The upper front of a mobile robot's base needs a cover that also carries the display. Positions: x from the centre line, z from the floor, depth behind the front face.

- Shelf: underside at z = 228, with M4 threads 13 deep at x = ±115 and ±185, reached from below.
- Rim strip: underside at z = 336. A frame plate behind it begins 49 deep, between z = 332 and 336.
- Side covers end at x = ±291.4, flush with the front face.
- A scanner bracket under the shelf comes to 16 mm behind the face near x = −258.
- Display housing, under 2 kg: four M4 inserts, at x = ±72, z = 258 and x = ±100, z = 312. Its cables come through at x = 0, z = 285.

The cover must pull straight off forward with the rim in place, display and all. Indoor use, occasional knocks. 100 a year.

Pulling off forward rules out any hook over the rim, so the cover is a shallow channel: a face 581 × 108 mm with a flange at top and bottom. It is 1.5 mm DC01 sheet, laser-cut, brushed, bent and powder coated. The brushing rounds the cut edges by 0.2 to 0.5 mm, for hands and cables; they are drawn square.

The lower flange goes under the shelf and takes four screws from below. It is 22 mm deep, but only 12 mm at its ends, which clears the scanner's bracket by 4 mm. Both ends are alike.

The upper flange has no screws. It slides in 1.5 mm under the rim and runs 48 mm back, to 1 mm before the frame plate, so the gap beneath the rim is closed. It also stiffens the face that the display hangs on.

Four 4.5 mm holes let the display housing be screwed on from behind before the cover goes on. A 30 mm hole passes its cables. The side gaps are 0.8 mm.

The model, in CadQuery:

```python
"""Front cover. x and z are the brief's; y runs backward from the middle of the base, so that the front face lies at y = -435."""

import cadquery as cq

HALF_L = 435
SHEET, SEAM_X, SEAM_GAP = 1.5, 291, 0.8
UPPER_Z = 226.5
COVER_TOP = 334.5
HEM = 22
HEM_SCREW = 13
COVER_LIP = 48
CLEAR = {4: 4.5}

END_COVER_HEM = [(x, HEM_SCREW - HALF_L) for x in (-185, -115, 115, 185)]
SCREEN_SEATS = [(x, z) for z, half in ((258, 72), (312, 100)) for x in (-half, half)]

half, y = SEAM_X - SEAM_GAP / 2, -HALF_L

# Sheet metal: the inside radius is one thickness
part = (
    cq.Workplane("YZ")
    .polyline([
        (y + HEM, UPPER_Z),
        (y, UPPER_Z),
        (y, COVER_TOP),
        (y + COVER_LIP, COVER_TOP),
        (y + COVER_LIP, COVER_TOP - SHEET),
        (y + SHEET, COVER_TOP - SHEET),
        (y + SHEET, UPPER_Z + SHEET),
        (y + HEM, UPPER_Z + SHEET),
    ])
    .close()
    .extrude(half, both=True)
    .faces("<Y").edges("|X").fillet(2 * SHEET)
    .edges("|X").filter(lambda e: abs(e.Center().y - (y + SHEET)) < 0.01).fillet(SHEET)
)

# The lower flange is screwed to the shelf from below. It narrows at both ends, to clear the scanner's bracket.
notch = (
    cq.Workplane("XY", origin=(0, y, UPPER_Z))
    .polyline([(half - 60, 12), (half, 12), (half, HEM), (half - 70, HEM)])
    .close()
    .extrude(SHEET)
)
part = part.cut(notch).cut(notch.mirror("YZ"))

hem_holes = (
    cq.Workplane("XY", origin=(0, 0, UPPER_Z))
    .pushPoints(END_COVER_HEM)
    .circle(CLEAR[4] / 2)
    .extrude(SHEET)
)
front_holes = (
    cq.Workplane("XZ", origin=(0, y, 0))
    .pushPoints(SCREEN_SEATS)
    .circle(CLEAR[4] / 2)
    .extrude(-SHEET)
    .pushPoints([(0, 285)])
    .circle(30 / 2)
    .extrude(-SHEET)
)

result = part.cut(hem_holes).cut(front_holes)
```
